An aircraft's arm folds by hand on a pin. Its aluminium lug turns in an aluminium fork and is clamped there so hard that friction holds the folded arm. This part lies on each face of the lug and takes the rub.

Requirements, from the pin's axis:
- The pin is 5.96 mm thick. The lug is 17 mm high and 12.6 mm across; the fork's gap is 18.4 mm, of which 0.4 mm must stay free.
- Clamping force: 1,500 N. On one side it comes from the fork's cheek, on the other from the pin's head, 7.96 mm across with a flat 3.2 mm from the axis. The pin is of hardened stainless 420 and does not turn with the arm.
- Friction must hold the folded arm against 1.4 N m.
- The part must turn with the lug through 120°, and go in with the arm as one unit.
- The lug has an M2.5 thread 12.5 mm from the axis, at the end of a round-ended pocket 6.4 mm wide.
- Rain and grit. 2,400 a year.

The gap settles the thickness: 18.4 - 17 - 0.4 leaves 1.0 mm for two washers, so each is 0.5 mm.

Sheet of Nitronic 60 (UNS S21800), a stainless steel made to resist galling, keeps aluminium from rubbing on aluminium, which would gall, and needs no coating that could wear off. The highest pressure is under the pin's head. There the ring between 6.4 and 7.96 mm, less the head's flat, has about 15 mm², so 1,500 N gives 100 MPa, well under the sheet's yield.

But the pin's head is stainless too, and the common stainless 304 would gall on it, dry, far below 100 MPa. Grease would prevent that, but it can creep to the cheek's side as well and bring the friction down to 0.10. At mean radii of 3.6 and 4.7 mm that leaves 0.10 x 1,500 N x 8.3 mm = 1.2 N m, less than the 1.4 N m needed, and the arm slips. Nitronic 60 bears over 300 MPa dry on hardened stainless before it galls, three times the pressure here, so both washers run dry. With a dry friction of 0.3 they hold 0.3 x 1,500 N x 8.3 mm = 3.7 N m. Oil or grease that gets in from elsewhere could still let the arm slip, so the washers go in clean and dry, and are wiped clean at each service.

The ring is 12 mm across and so stays within the lug. Its 6.4 mm bore stands clear of the pin, which only the lug should guide. A tab, 6 mm wide, reaches out to the M2.5 screw and lies in the pocket with 0.2 mm on each side. The screw makes the washer turn with the arm and keeps it in place while the arm is slid into the fork. The corners between ring and tab have a radius of 1 mm.

The outline is flat, with two holes, so a laser cuts it complete.

The model, in FreeCAD:

```python
"""Hinge washer. Takes the rub of the fork; its tab is screwed to the lug, so that it goes in with the arm."""

import math

import FreeCAD as App
import Part
from FreeCAD import Vector

SHIM_D = 12
SHIM_BORE = 6.4
SHIM_T = 0.5  # sheet of Nitronic 60, which runs dry on the pin's stainless head without galling
SHIM_TAB = 6
SHIM_SCREW_X = 12.5

SHIM_HOLES = [((0, 0), SHIM_BORE), ((SHIM_SCREW_X, 0), 2.7)]

# where the tab's sides meet the round
corner_x = math.sqrt((SHIM_D / 2) ** 2 - (SHIM_TAB / 2) ** 2)
p1 = Vector(corner_x, -SHIM_TAB / 2, 0)
p2 = Vector(SHIM_SCREW_X, -SHIM_TAB / 2, 0)
p3 = Vector(SHIM_SCREW_X, SHIM_TAB / 2, 0)
p4 = Vector(corner_x, SHIM_TAB / 2, 0)

outline = Part.Wire([
    Part.LineSegment(p1, p2).toShape(),
    Part.Arc(p2, Vector(SHIM_SCREW_X + SHIM_TAB / 2, 0, 0), p3).toShape(),
    Part.LineSegment(p3, p4).toShape(),
    Part.Arc(p4, Vector(-SHIM_D / 2, 0, 0), p1).toShape(),
])
washer = Part.Face(outline).extrude(Vector(0, 0, SHIM_T))

corners = [e for e in washer.Edges
           if e.BoundBox.ZLength > SHIM_T / 2 and e.CenterOfMass.x < SHIM_D / 2]
washer = washer.makeFillet(1, corners)

for at, d in SHIM_HOLES:
    washer = washer.cut(Part.makeCylinder(d / 2, SHIM_T, Vector(*at, 0)))

result = washer
Part.show(result)
```
